An air bellows on the back of a finger only bends if its underside can't stretch. This piece is the first length of that underside, from the hand to just past the first moving joint. Take y = 0 on a line 4.5 mm behind the front face of the bellows' base block. Its floor, 1.4 thick, has two 3.1 mm holes at x = ±4, y = −1, over a channel 14.6 wide and 1.2 deep that ends at y = −6.3. A tab runs on from the floor to y = 10 and is sewn down through the strip. Clips that hold the bellows sit at y = 25 and 50. Each is 9 long with legs 15 apart outside, and snaps down with hooks 17.4 wide and 1.5 thick. Halfway between the clips lies the joint, which moves from 0 to 40°. The next length's tongue, 14 × 1.2, comes in from below as far back as y = 48. The pull is 20 N, and cloth is sewn underneath. We make 40,000 a year.

It has to bend freely and hardly stretch, so I mould it in TPU with a thin web between thick pads. The joint's web is 21 × 1.2 mm and is moulded at 15°. From there to 40° its 8.6 mm of free length strains by about 3%.

The rear end narrows to 14 mm for the channel and carries two 3 mm studs. At 20 N they see 1.4 MPa in shear. Each pad is 22 wide and 2 thick, with two rails. Their lips stand 15.4 apart, so a clip's hooks spring under them. Windows through the pad let the mould form the lips' undersides. The rails' ends slope 16°, because the front pad is tipped by 15° and still has to leave the mould.

A recess under the front pad takes the next tongue. Shallow grooves on top keep the stitches down.

The part in CadQuery (millimetres):

```python
"""Short back anchor. Its origin is at the first clip, so y = 0 here is y = 25 in the brief; z = 0 is the underside of the rear pad."""

import math
import cadquery as cq

SLIM_DRAFT = 0.6
PITCH = 25
CLIP_L = 9
CLIP_W = 15
PAD_W, PAD_T, PAD_REAR, PAD_FRONT, RAIL_L, RAIL_H, RAIL_SLOPE, LIP_L = 22, 2, -8, 7, 10, 5.6, 16, 6
WEB_W, WEB_T, WEB_R, RAMP = 21, 1.2, 5, 1.5
LAP_W, LAP_L, STITCH_ROW_X = 14, 9, 3
STUD_D, STUD_AT, STUD_END = 3, (4, -1), -6  # the strip's end in the base block
FOOT_W, FOOT_T, FOOT_PLAY, CATCH_W, CATCH_H = 17.4, 1.5, 0.2, 2, 0.6
TAB_T = 1.4
SOLE_W = 9.6
SLIGHT = 15


def tan(angle):
    return math.tan(math.radians(angle))


RAIL_LIP, RAIL_X, LIP_Z = CLIP_W / 2 + 0.2, FOOT_W / 2 + FOOT_PLAY, PAD_T + FOOT_T + FOOT_PLAY


def sloped(side, inner, outer, low, top, long):
    """A block on one side of a pad, so long at its top; its ends slope enough to draw from the mould where the strip falls away."""
    height = top - low
    return (
        cq.Workplane("XY", origin=(side * (inner + outer) / 2, 0, low))
        .rect(outer - inner, long + 2 * height * tan(RAIL_SLOPE))
        .workplane(offset=height)
        .rect(outer - inner - 2 * height * tan(SLIM_DRAFT), long)
        .loft(ruled=True)
    )


def pad(lapped):
    """The strip's thick part, with two rails whose lips hold a clip. The last of a length has a recess below for the next one's tongue."""
    end = CLIP_L / 2 + FOOT_PLAY / 2
    part = (
        cq.Workplane("YZ")
        .polyline([(PAD_REAR - RAMP, 0), (PAD_FRONT, 0), (PAD_FRONT, PAD_T), (PAD_REAR, PAD_T), (PAD_REAR - RAMP, WEB_T)])
        .close()
        .extrude(PAD_W / 2, both=True)
    )
    for side in (-1, 1):
        part = part.union(sloped(side, RAIL_X, PAD_W / 2, PAD_T, RAIL_H, RAIL_L))
        part = part.union(sloped(side, RAIL_LIP, RAIL_X + 1, LIP_Z, RAIL_H, LIP_L - 2 * (RAIL_H - LIP_Z) * tan(RAIL_SLOPE)))
    part = (
        part.faces(">Z")
        .edges("|Y")
        .filter(lambda edge: abs(abs(edge.Center().x) - RAIL_X) > 0.5)
        .chamfer(0.6)
    )

    for side in (-1, 1):
        # The mould reaches up through the pad to form the underside of each rail's lip
        part = part.cut(sloped(side, RAIL_LIP - 0.1, RAIL_X + 0.1, -0.5, LIP_Z, LIP_L + 0.1))

    for side in (-1, 1):  # a stop behind each leg and a catch before it
        part = part.union(
            cq.Workplane("YZ", origin=(side * (SOLE_W + CATCH_W + 0.8) / 2, 0, 0))
            .polyline([(-end - 1.9, PAD_T), (-end, PAD_T), (-end - tan(RAIL_SLOPE), PAD_T + 1), (-end - 1.6, PAD_T + 1)])
            .close()
            .polyline([(end, PAD_T), (end + 2, PAD_T), (end + 0.6, PAD_T + CATCH_H), (end, PAD_T + CATCH_H)])
            .close()
            .extrude(CATCH_W / 2, both=True)
        )

    # grooves for the stitches, which also pass through the lap
    part = part.cut(
        cq.Workplane("XY", origin=(0, 0, PAD_T))
        .pushPoints([(-STITCH_ROW_X, 0), (STITCH_ROW_X, 0)])
        .slot2D(RAIL_L + 2, 0.8, 90)
        .extrude(-0.2)
    )
    if lapped:
        part = part.cut(
            cq.Workplane("XY", origin=(0, PAD_FRONT - LAP_L / 2, 0))
            .rect(LAP_W + 0.2, LAP_L + 0.2)
            .extrude(WEB_T)
        )
    return part


def web(bend):
    """The strip's thin part between two pads, which bends. It is seen from the pad before."""
    hinge, reach = PITCH / 2, WEB_R * tan(bend / 2)
    length = PITCH / 2 + PAD_REAR - RAMP  # from the hinge to the next pad
    c, s = math.cos(math.radians(bend)), math.sin(math.radians(bend))

    def bent(y, z):
        """A point beyond the hinge, in the section of the strip."""
        return (hinge + y * c + z * s, z * c - y * s)

    return (
        cq.Workplane("YZ")
        .moveTo(PAD_FRONT, 0)
        .lineTo(hinge - reach, 0)
        .tangentArcPoint(bent(reach, 0), relative=False)
        .lineTo(*bent(length, 0))
        .lineTo(*bent(length, WEB_T))
        .lineTo(*bent(reach, WEB_T))
        .tangentArcPoint((hinge - reach, WEB_T), relative=False)
        .lineTo(PAD_FRONT, WEB_T)
        .close()
        .extrude(WEB_W / 2, both=True)
    )


# The strip's rear end, with the studs that hold it in the base block
rear, front = STUD_END - PITCH, PAD_REAR - RAMP
tail = cq.Workplane("XY", origin=(0, (rear + front) / 2, 0)).rect(LAP_W, front - rear).extrude(WEB_T)
studs = (
    cq.Workplane("XY")
    .pushPoints([(side * STUD_AT[0], STUD_AT[1] - PITCH) for side in (-1, 1)])
    .circle(STUD_D / 2)
    .extrude(WEB_T + TAB_T)
)

# The next length's tongue is welded by high frequency into the front pad's recess, and sewn through with the cloth below
# Over the recess the pad alone is 0.8 thick, and 0.6 under the grooves. With the tongue welded in, the strip is nowhere thinner than its web, and the lap ends 5.5 short of the next hinge. The folds' thrust of 20 N gives 1.2 MPa in a tongue, 0.16 in a weld and 2.4 in bearing on the studs; flexing adds 4.3 in the web.
front_pad = (
    pad(lapped=True)
    .translate((0, PITCH, 0))
    .rotate((0, PITCH / 2, 0), (1, PITCH / 2, 0), -SLIGHT)
)

result = (
    tail.union(studs)
    .union(pad(lapped=False))
    .union(web(SLIGHT))
    .union(front_pad)
)
```
